- Cross frame in a boom's battery bay: it keeps the boom's shape, holds the battery floor and lets packs and cables pass.
- Datum: boom's middle and parting plane.
- Inside the skins the boom is 114 mm wide, from 53.5 mm below the plane to 96.5 above.
- Four longerons of 8 mm pass at 44 mm to each side, 29 below and 57 above.
- The floor, 71 by 2 mm, has its underside 45.9 below. Packs 72 mm wide and 50 high slide along it.
- Cables run beside the packs, centred 42 mm out, between 20 below and 6 above; more run above the packs, up to 75 above.
- A tape 15 mm high and 0.3 thick backs each side seam.
- Landing: a 1.5 kg pack presses with 68 N; the frame beside a leg takes about 300 N more.
- 240 a year.

Everything here lies in one plane, so it is a flat plate: phenolic laminate of 2 mm, routed, with a 1 mm cutter for the pack window's corners; a laser would char the edges that are glued. Even as a free beam without the skin under it, the sill, 7.4 mm deep, would see 35 MPa under a landing pack, and the laminate bears about 100. It bonds well, and its holes line up the longerons without a jig for each.

The outline stays 0.12 mm inside the skins for glue. The pack window is 74 mm wide and 53 mm high. Its sill carries the floor, and a pack has 1 mm on each side and 1.2 mm above. A second window, 94 by 26 mm, crosses it and opens the cable lanes; a third, 66 by 64 mm, serves the cables above. Between packs and upper cables a bar of 11.7 mm ties the sides together.

The longeron holes are 8.2 mm. The narrowest web, 2.9 mm, lies between a lower one and the pack window, where the bonded longeron supports it. The sides are notched for the tape. Leg load goes from the rim straight into the skins.

The model, in build123d:

```python
"""Bay former. x runs across from the boom's middle and y is the height; the parting plane lies at y = 437 (BOOM_Z)."""

import math
from bisect import bisect
from collections import namedtuple
from functools import cache
from build123d import *

Hull = namedtuple("Hull", "rows nose tail")  # rows: station, centre, half width, bottom, widest line, top, fullness; domes: depth, fullness
BOND = 0.15  # a glue line
FRAME_GAP = 0.12  # between a cut frame and its skin
DRAFT = 3
SKIN = 1.5
RIB_PLATE = 2
TAPE = 0.3
BOOM_LAP = 7.5
CONDUIT = 1020
BOOM_Z = 437
BOOM_NOSE = 185
CONE_X, CONE_END = -11, 2350
BOOM = Hull(((BOOM_NOSE, 0, 58.5, 382, BOOM_Z, 535, 4), (1755, 0, 58.5, 382, BOOM_Z, 535, 4), (1820, 0, 53, 387, BOOM_Z, 534, 3.7), (1885, 0, 46, 395, BOOM_Z, 533, 3.3),
             (2018, -7, 34, 416, 456, 529, 2.8), (2100, -10, 28, 431, 468, 526, 2.6), (2170, CONE_X, 23, 443, 477, 524, 2.5), (CONE_END, CONE_X, 9, 477, 497, 516, 2.2)), (60, 2.0), (16, 2.0))
LONGERON_D = 8
LONGERON_X = 44
LONGERON_Z = (408, 494)
PACK = (72, 180, 50)
FLOOR_Z = 391
LANE_X = 42
LANE_Z = (417, 443)


def blend(rows, at):
    """The row at a place, on curves that pass through the given rows and never overshoot them."""
    rates = [[(v - u) / (b[0] - a[0]) for u, v in zip(a, b)] for a, b in zip(rows, rows[1:])]
    slopes = [rates[0], *([2 * p * q / (p + q) if p * q > 0 else 0 for p, q in zip(a, b)] for a, b in zip(rates, rates[1:])), rates[-1]]
    k = min(max(bisect([r[0] for r in rows], at) - 1, 0), len(rows) - 2)
    h = rows[k + 1][0] - rows[k][0]
    t = (at - rows[k][0]) / h
    return [(1 + 2 * t) * (1 - t) ** 2 * a + t * (1 - t) ** 2 * h * p + t * t * (3 - 2 * t) * b + t * t * (t - 1) * h * q for a, b, p, q in zip(rows[k], rows[k + 1], slopes[k], slopes[k + 1])]


@cache
def hull_row(hull, station):
    """Centre, half width, bottom, widest line, top and fullness at a station, with the domed ends."""
    _, x, half, low, mid, top, full = blend(hull.rows, station)
    for dome, depth in ((hull.nose, station - hull.rows[0][0]), (hull.tail, hull.rows[-1][0] - station)):
        if dome and depth < dome[0]:
            f = (1 - (1 - depth / dome[0]) ** dome[1]) ** (1 / dome[1])
            half, low, top = half * f, mid + (low - mid) * f, mid + (top - mid) * f
    return x, half, low, mid, top, full


def hull_point(hull, station, angle, side):
    """A point of the skin: the angle runs from the right rim (0) to the left one (180), above (side 1) or below (-1)."""
    x, half, low, mid, top, full = hull_row(hull, station)
    c, s = math.cos(math.radians(angle)), math.sin(math.radians(angle))
    r, high = (abs(c) ** full + abs(s) ** full) ** (-1 / full), top - mid if side > 0 else mid - low
    return Vector(x + (half - math.tan(math.radians(DRAFT)) * high * r * s) * r * c, -station, mid + side * high * r * s)


def hull_plane(hull, station, angle, side, inset=0.0):
    """The plane that touches the skin there, set in by a wall; it faces outward."""
    along = hull_point(hull, station + 0.001, angle, side) - hull_point(hull, station - 0.001, angle, side)
    across = hull_point(hull, station, angle + 0.01, side) - hull_point(hull, station, angle - 0.01, side)
    out = across.normalized().cross(along.normalized()).normalized() * side
    return Plane(hull_point(hull, station, angle, side) - out * inset, x_dir=along, z_dir=out)


def hull_arc(hull, station, side, inset, flat):
    """Points across half of the hull, a wall inside the skin; flat keeps them in one plane."""
    places = [hull_plane(hull, station, 180 * k / 20, side, inset).origin for k in range(21)]
    y, mid = sum(p.Y for p in places) / len(places), hull_row(hull, station)[3]
    return [Vector(p.X, y if flat else p.Y, mid if k in (0, 20) else p.Z) for k, p in enumerate(places)]


def curve(points):
    return Edge.make_spline(points, parameters=list(range(len(points))))


def hull_outline(hull, station, inset, datum):
    """A section as a flat face, with its heights counted from a datum."""
    above, below = ([Vector(p.X, p.Z - datum) for p in hull_arc(hull, station, side, inset, True)] for side in (1, -1))
    return Face(Wire([curve(above[::-1]), curve([above[0], *below[1:-1], above[-1]])]))


PACK_Z = FLOOR_Z + RIB_PLATE + 0.1
STRIP_X = BOOM.rows[0][2] - SKIN - BOND
STRIP_LEAN = BOOM_LAP * math.tan(math.radians(DRAFT))


def former_plan(windows):
    """A boom former with windows of (width, bottom, top, corner radius)"""
    with BuildSketch() as plan:
        add(hull_outline(BOOM, CONDUIT, SKIN + FRAME_GAP, 0))
        with Locations(*((side * LONGERON_X, z) for side in (1, -1) for z in LONGERON_Z)):
            Circle(LONGERON_D / 2 + 0.1, mode=Mode.SUBTRACT)
        with Locations(*((side * (STRIP_X - STRIP_LEAN - TAPE + 4.9), BOOM_Z) for side in (1, -1))):
            Rectangle(10, 2 * BOOM_LAP + 0.3, mode=Mode.SUBTRACT)
        for width, low, high, radius in windows:
            with Locations((0, (low + high) / 2)):
                RectangleRounded(width, high - low, radius, mode=Mode.SUBTRACT)
    return plan.sketch


with BuildPart() as former:
    extrude(former_plan(((PACK[0] + 2, FLOOR_Z, PACK_Z + PACK[2] + 1.2, 0.5), (2 * LANE_X + 10, *LANE_Z, 3), (66, 456, 520, 12))), RIB_PLATE / 2, both=True)

result = former.part
```
